A worm shaft in a guitar tuner is drawn endways against a step in its zinc housing. A loose ring between the two must take the rubbing.

- Shaft: 4.47 mm stem, with a steel shoulder 6.2 mm across.
- Housing: seat 6.3 mm across and 0.6 mm deep, its floor pierced by a 4.5 mm bore.
- The shoulder runs 0.5 mm from the seat's floor; this sets the worm's place under its wheel.
- Push: about 14 N with the string slack, and about 115 N if the string is wound the wrong way round.
- Slow turning, greased once for life.
- 300,000 a year, at the lowest cost that lasts.

The ring rubs on steel and protects soft zinc, so it is phosphor bronze, which wears well against both with little grease. At this volume it is pierced and blanked from 0.5 mm strip in one stroke; the strip's thickness sets the worm's position without further work.

It is 6.2 mm across, 0.1 mm free in its seat and as wide as the shoulder. The 4.7 mm bore clears the stem by 0.23 mm, so the seat guides the ring and the stem does not rub in it. That leaves a rim 0.75 mm wide, more than the strip's thickness, which a punch needs for a sound ring. The face is 12.8 mm², so even 115 N presses with only 9 MPa.

CAD program (CadQuery, mm):

```python
"""Thrust washer."""

import cadquery as cq

WASHER_BORE = 4.7
THRUST_D, THRUST_T = 6.2, 0.5

result = (
    cq.Workplane("XY")
    .circle(THRUST_D / 2)
    .circle(WASHER_BORE / 2)
    .extrude(THRUST_T)
)
```
